In a walking robot's left foot, this part holds the ankle roll servo on the sole. Measured from the shaft, which points forward, the case runs from 10 mm inboard to 30 mm outboard and 10 mm up and down. Its faces are 19.25 mm ahead and 21.25 mm behind, and its edges are rounded to a 1.5 mm radius. A 12 mm collar stands 1.25 mm out of the front face. Discs 20 mm across turn on the shaft line from 21.5 mm ahead and behind. The rear face has screw holes 12.7 and 27.3 mm outboard, 7.3 mm up and down; the front face has one 20 mm outboard, 7.3 mm down. The sole's top is 13 mm below the shaft. Its M2 screws, at 0 and 20 mm outboard and 12 mm ahead and behind, reach 2.5 mm above it. The servo goes in from above and stalls at 1.78 N m. We need 1,000 a year.

The servo has to drop in past its collar, so the two flanges cannot be alike. I bend a channel from 2 mm aluminium 5052-H32 with a low front flange and a tall rear one.

The rear flange takes the torque. Its four screws lie 10.3 mm from their centre, so a stall loads each with 1.78 / (4 × 0.0103) = 43 N. It starts 10.3 mm outboard of the shaft, which clears the rear disc by 0.3 mm. The front flange ends 4.5 mm below the shaft, with a notch for the collar. Its one screw only steadies the case.

The channel is 40.6 mm wide inside and is bent to within 0.1 mm, so it is never narrower than the case. Drawn at the case's own 40.5 mm, one bent slightly narrow would keep the servo out. With the rear flange screwed up first, the front flange clears the front disc by 0.15 mm, and by 0.05 mm in the widest channel.

The floor is tapped M2 for the sole screws, and 2 mm gives five turns of thread. The servo lies 1 mm above the floor, clear of the bends and of the screw tips, which stand 0.5 mm proud. Holes are drilled and tapped after bending.

The model, in FreeCAD:

```python
"""Foot mount left. Channel under the ankle roll servo. The tall rear flange takes the stall torque by four screws, 43 N each, and is screwed up first;
the screw in the low front flange only steadies the case.
The origin is on the shaft, midway between the two discs; x runs outboard, y up and z forward."""

import FreeCAD as App
import Part
from FreeCAD import Vector

PLATE = 2
M2 = 2
M2_CLEAR = 2.2
SERVO_HEAD = 10
SERVO_TAIL = 30
SERVO_HALF = 10
HORN_SIDE, IDLER_SIDE = 19.25, 21.25  # the case's two faces from the middle of the joint
PLAY = 0.1  # between case and front flange; the channel is bent to 40.6 inside, within 0.1, so never narrower than the case
GRID_AT, GRID = 20, 7.3
HORN_SIDE_HOLES = [(GRID_AT, GRID), (GRID_AT, -GRID), (GRID_AT + GRID, 0)]
IDLER_SIDE_HOLES = [(GRID_AT + i * GRID, j * GRID) for i in (-1, 1) for j in (1, -1)]
CASE_HOLES = HORN_SIDE_HOLES + IDLER_SIDE_HOLES
COLLAR_HOLE = 13
DISC_ROOM = 10.3
SOLE_OFFSET = (SERVO_TAIL - SERVO_HEAD) / 2
SOLE_HOLES = [(i * 10, j * 12) for i in (1, -1) for j in (1, -1)]
MOUNT_FLANGE, MOUNT_FLOOR = 6.5, SERVO_HALF + 1  # the servo lies clear of the bends and of the sole screws' tips


def bend(start, end):
    """Bends the floor up by 90 degrees on its lower edge from start to end, outward to the edge's left;
    the inner radius is the plate's thickness."""
    up = Vector(0, PLATE, 0)
    face = Part.Face(Part.makePolygon([start, start + up, end + up, end, start]))
    return face.revolve(start + up * 2, end - start, 90)


def holes(places, d, axis):
    """Cutters through a plate, from places on its face along axis."""
    return [Part.makeCylinder(d / 2, PLATE, place, axis) for place in places]


def panel(x0, x1, y0, y1, z, radius=1):
    """A flange that starts at y0 and has round corners at y1."""
    plate = Part.makeBox(x1 - x0, y1 - y0, PLATE, Vector(x0, y0, z))
    corners = [e for e in plate.Edges
               if abs(e.CenterOfMass.y - y1) < 1e-4 and abs(e.CenterOfMass.z - z - PLATE / 2) < 1e-4
               and e.BoundBox.ZLength > PLATE / 2]
    return plate.makeFillet(radius, corners)


X, Y, Z = Vector(1, 0, 0), Vector(0, 1, 0), Vector(0, 0, 1)
bottom = -MOUNT_FLOOR - PLATE
front, rear, root, top = HORN_SIDE + PLAY - PLATE, PLATE - IDLER_SIDE, PLATE - MOUNT_FLOOR, MOUNT_FLANGE - MOUNT_FLOOR

floor = Part.makeBox(SERVO_HEAD + SERVO_TAIL, PLATE, front - rear, Vector(-SERVO_HEAD, bottom, rear))
corner = Vector(-SERVO_HEAD, bottom + PLATE / 2, rear)
floor = floor.makeFillet(1, [e for e in floor.Edges if e.CenterOfMass.distanceToPoint(corner) < 1e-4])
floor = floor.cut(holes([Vector(SOLE_OFFSET + x, bottom, z) for x, z in SOLE_HOLES], M2, Y))

front_bend = bend(Vector(SERVO_TAIL, bottom, front), Vector(-SERVO_HEAD, bottom, front))
z = HORN_SIDE + PLAY
front_flange = panel(-SERVO_HEAD, SERVO_TAIL, root, top, z)
front_flange = front_flange.cut(
    holes([Vector(0, 0, z)], COLLAR_HOLE, Z)
    + holes([Vector(x, y, z) for x, y in CASE_HOLES + [(-GRID, -GRID)]], M2_CLEAR, Z))

rear_bend = bend(Vector(DISC_ROOM, bottom, rear), Vector(SERVO_TAIL, bottom, rear))
z = -IDLER_SIDE - PLATE
rear_flange = panel(DISC_ROOM, SERVO_TAIL, root, SERVO_HALF, z)
rear_flange = rear_flange.cut(holes([Vector(x, y, z) for x, y in IDLER_SIDE_HOLES], M2_CLEAR, Z))

result = floor.multiFuse([front_bend, front_flange, rear_bend, rear_flange]).removeSplitter()
Part.show(result)
```
